- Closes the underside of a mini helicopter servo and keeps its motor pushed up. Datum: middle of the frame's lower face, x toward the lead, z up.
- Frame: 35.2 × 14.7 mm outside. Its opening is 33.2 × 12.7 mm, with a 3.6 mm screw post in each corner.
- Motor: 12 mm across, at x −10.1, back face at z 0.2. A foam pad 8 × 8 × 1.0 mm goes under it and must end up 0.7 mm thick.
- Lead: leaves by a 5.4 mm wide notch in the +x wall, open downward. It has to be shut up to z 1.0.
- Four 1.7 mm screws at (±15.9, ±5.6) come from below. Their heads, 3.0 × 0.5 mm, may not stand out.
- Room below: 3 mm.
- −10 to 45 °C, 1 m drop. 50,000 a year.

This is a flat lid that must locate itself, close the notch and set the pad's squeeze. I mould it in PA6-GF30, which stays stiff where the plate gets thin.

The plate is 1.3 mm thick. The motor's back is at z 0.2 and the pad needs 0.7 mm, so the pad's recess goes 0.5 mm deep and leaves 0.8 mm of floor. The screw heads sit in corner notches, also 0.5 mm deep, and end flush.

Ribs 0.9 mm high enter the frame's opening with 0.05 mm of play a side. They break off between x −13.05 and −6.5, because the round motor comes down between them there. A tongue 5.3 mm wide and 1.0 mm high fills the bottom of the lead's notch.

The outline stays 0.05 mm a side inside the frame's, so a small mismatch does not stick out. The lower edge is chamfered. The mould parts at the seam and is fed at the motor's end.

The part in build123d (millimetres):

```python
"""Bottom case. Here z = 0 is its underside; the frame's lower face, the brief's z = 0, lies at z = 1.3."""

import math
from build123d import *

CASE_L = 35.5
CASE_W = 15.0
CASE_R = 1.2
DRAFT = 0.5
LEAD_IN = 0.3
SEAM_Z, SEAM_BREAK = 16.0, 0.1
BASE_T, BASE_CHAMFER, RECESS_H, RECESS_D = 1.3, 0.6, 0.5, 3.3
BAY_L, BAY_W, BASE_PLAY, BASE_RIB_H = 33.2, 12.7, 0.05, 0.9  # the mouth of the bay for motor and board
BASE_RIBS = [(-13.95, -13.05), (-6.5, 13.95)]  # from, to
SCREW_X, SCREW_Y = 31.8, 11.2
SCREW_CLEAR_D = 1.9
MESH_1 = (8, 41, 0.3, 0.5, 0.85, 1.0, 0.04)
MESH_4 = (14, 24, 0.5, 0.3, 1.0, 0.9, 0.05)


def centres(mesh):
    return (mesh[0] + mesh[1]) * mesh[2] / 2


OUTPUT_X = 6.75
CENTRE_X = OUTPUT_X - centres(MESH_4)
MOTOR_X = CENTRE_X - centres(MESH_1)
RIB_T = 0.9
PAD_L = 8.0
PAD_R = 2.0
PAD_SUNK = 0.5
LEAD_Z = 3.8
PORT_W = 5.4
PORT_H = 3.0


def level(z, x=0.0):
    return Plane(origin=(x, 0, z))


def corners(d, z, reach=3.0):
    """A circle of diameter d round each case screw, run out into the corner."""
    with BuildSketch(mode=Mode.PRIVATE) as s:
        with Locations((SCREW_X / 2 - d / 2, SCREW_Y / 2 - d / 2)):
            Rectangle(d / 2 + reach, d / 2 + reach, align=Align.MIN)
        fillet(s.vertices().sort_by_distance((0, 0, 0))[0], d / 2)
        mirror(about=Plane.YZ)
        mirror(about=Plane.XZ)
    return level(z) * s.sketch


def lean(height):
    """What the draft takes off a side over that height."""
    return height * math.tan(math.radians(DRAFT))


less = 2 * lean(SEAM_Z - BASE_T) + SEAM_BREAK
with BuildPart() as p:
    with BuildSketch(level(BASE_T)):
        RectangleRounded(CASE_L - less, CASE_W - less, CASE_R - less / 2)
    extrude(amount=-BASE_T, taper=DRAFT)
    chamfer(p.edges().group_by(Axis.Z)[0], BASE_CHAMFER, BASE_CHAMFER / 2, reference=p.faces().sort_by(Axis.Z)[0])
    extrude(corners(RECESS_D, 0), RECESS_H, dir=(0, 0, 1), mode=Mode.SUBTRACT)
    # Ribs that enter the bay, and the tongue that shuts the lead's notch
    with BuildSketch(level(BASE_T)):
        for x0, x1 in BASE_RIBS:
            with Locations(((x0 + x1) / 2, 0)), GridLocations(0, BAY_W - 2 * BASE_PLAY - RIB_T, 1, 2):
                Rectangle(x1 - x0, RIB_T)
    extrude(amount=BASE_RIB_H, taper=3)
    with BuildSketch(level(BASE_T, BAY_L / 2)):
        Rectangle((CASE_L - less - BAY_L) / 2, PORT_W - 2 * BASE_PLAY, align=(Align.MIN, Align.CENTER))
    extrude(amount=LEAD_Z - PORT_H / 2 - BASE_T, taper=DRAFT)
    # The pad's recess and the screws' holes
    with BuildSketch(level(BASE_T, MOTOR_X)):
        RectangleRounded(PAD_L + 2 * LEAD_IN, PAD_L + 2 * LEAD_IN, PAD_R + LEAD_IN)
    extrude(amount=-PAD_SUNK, mode=Mode.SUBTRACT)
    with Locations((0, 0, BASE_T)), GridLocations(SCREW_X, SCREW_Y, 2, 2):
        Hole(SCREW_CLEAR_D / 2)

result = p.part
```
